This upright carries the slewing arm of a sack lifter, whose load tilts it with 8.1 kN m in any direction. It stands on a flange; 1,679 mm above that it takes a ring 165 mm across with a 5 mm long, 155.5 mm spigot, and four gussets 215 mm high stand at 45° to its rear, their tips backed by a 10 mm thick ring welded inside it from 213 mm up. Heights are from the foot and angles anticlockwise from the rear, seen from above: an M16 x 1 air fitting screws in at 78 mm and 166°, feeding a tube up the middle that a hand must plug in from the rear; a cover over that access has two M5 screws 128 mm apart, one above the other, centred at 105 mm; and two M8 bolts for the user's bracket sit at 478 and 500 mm and 97°. The hall is dusty, and 300 are made a year.

Because the tilt comes from every side, a round tube is the natural section, and it also houses the air tube. The ring settles its outside at 165 mm and its bore at 156, so this is S355 pipe with a 4.5 mm wall, sawn to 1,679 mm. The bare pipe has 88,600 mm³ and sees 91 MPa.

The access hole weakens the pipe. It is an upright slot, 110 x 70 mm with round ends, so there are no corners to start cracks. It fits between the gussets. With the slot on the loaded side about 58,000 mm³ remains, which gives 140 MPa before the gussets help.

The slot is milled. Left sharp, its edges, about 65° on the outside of its flanks, can cut the hand that plugs in the tube, so they are broken by 0.5 mm all round, inside and out. The holes for the air fitting, the cover's screws and the bracket's bolts are tapped straight into the wall after welding, when heat can no longer pull the threads.

The part in FreeCAD (millimetres):

```python
"""Column. The hatch faces +X."""

import FreeCAD as App
import Part
from FreeCAD import Vector

CHANNEL_W = 80  # the base's channel, 80 mm high, under the flange; the Z values below count from the floor
M5_D = 5
M8_D = 8
M16X1_D = 16
EDGE = 0.5
FOOT_H = 55
BASE_TOP = FOOT_H + CHANNEL_W
FLANGE_T = 15
COLUMN_D = 165
COLUMN_WALL = 4.5
COLUMN_R, COLUMN_Z = COLUMN_D / 2, BASE_TOP + FLANGE_T
TRACK_MID = 1893
TRACK_BELOW = 64
TRACK_Z = TRACK_MID - TRACK_BELOW
COLUMN_L = TRACK_Z - COLUMN_Z
INLET_Z, INLET_TURN = 228, -104
HATCH_Z, HATCH_TURN, HATCH = 255, 90, (110, 70)  # a hand hole behind the column, for the riser tube
HATCH_PITCH = 128
SIDE_BOLT_TURN, SIDE_BOLT_ZS = 187, (628, 650)  # two bolts in the column's side, for a bracket of the user's
X, Z = Vector(1, 0, 0), Vector(0, 0, 1)


def side_hole(d, z, turn):
    """A cutter through the column's wall, at height z above the floor."""
    hole = Part.makeCylinder(d / 2, 4 * COLUMN_WALL, Vector(COLUMN_R - 2 * COLUMN_WALL, 0, z - COLUMN_Z), X)
    hole.rotate(Vector(0, 0, 0), Z, turn - HATCH_TURN)
    return hole


piece = Part.makeCylinder(COLUMN_R, COLUMN_L).cut(Part.makeCylinder(COLUMN_R - COLUMN_WALL, COLUMN_L))
piece.rotate(Vector(0, 0, 0), Z, 180)  # turned, so that the surfaces' seams lie clear of the slot's edges

cutters = [side_hole(M16X1_D, INLET_Z, INLET_TURN)]  # air inlet
cutters += [side_hole(M8_D, z, SIDE_BOLT_TURN) for z in SIDE_BOLT_ZS]

hatch_z = HATCH_Z - COLUMN_Z
r = HATCH[1] / 2
low, high = hatch_z - HATCH[0] / 2 + r, hatch_z + HATCH[0] / 2 - r
slot = Part.Wire([
    Part.LineSegment(Vector(0, -r, low), Vector(0, -r, high)).toShape(),
    Part.Arc(Vector(0, -r, high), Vector(0, 0, high + r), Vector(0, r, high)).toShape(),
    Part.LineSegment(Vector(0, r, high), Vector(0, r, low)).toShape(),
    Part.Arc(Vector(0, r, low), Vector(0, 0, low - r), Vector(0, -r, low)).toShape(),
])
cutters.append(Part.Face(slot).extrude(X * COLUMN_D))
for z in (hatch_z - HATCH_PITCH / 2, hatch_z + HATCH_PITCH / 2):
    cutters.append(Part.makeCylinder(M5_D / 2, COLUMN_D, Vector(0, 0, z), X))

for cutter in cutters:
    piece = piece.cut(cutter)

slot_edges = [e for e in piece.Edges if e.Length > 2 * COLUMN_WALL and e.CenterOfMass.x > 0 and abs(e.CenterOfMass.z - hatch_z) < HATCH[0] / 2]
result = piece.makeChamfer(EDGE, slot_edges)  # inside and out, for the hand that reaches through
Part.show(result)
```
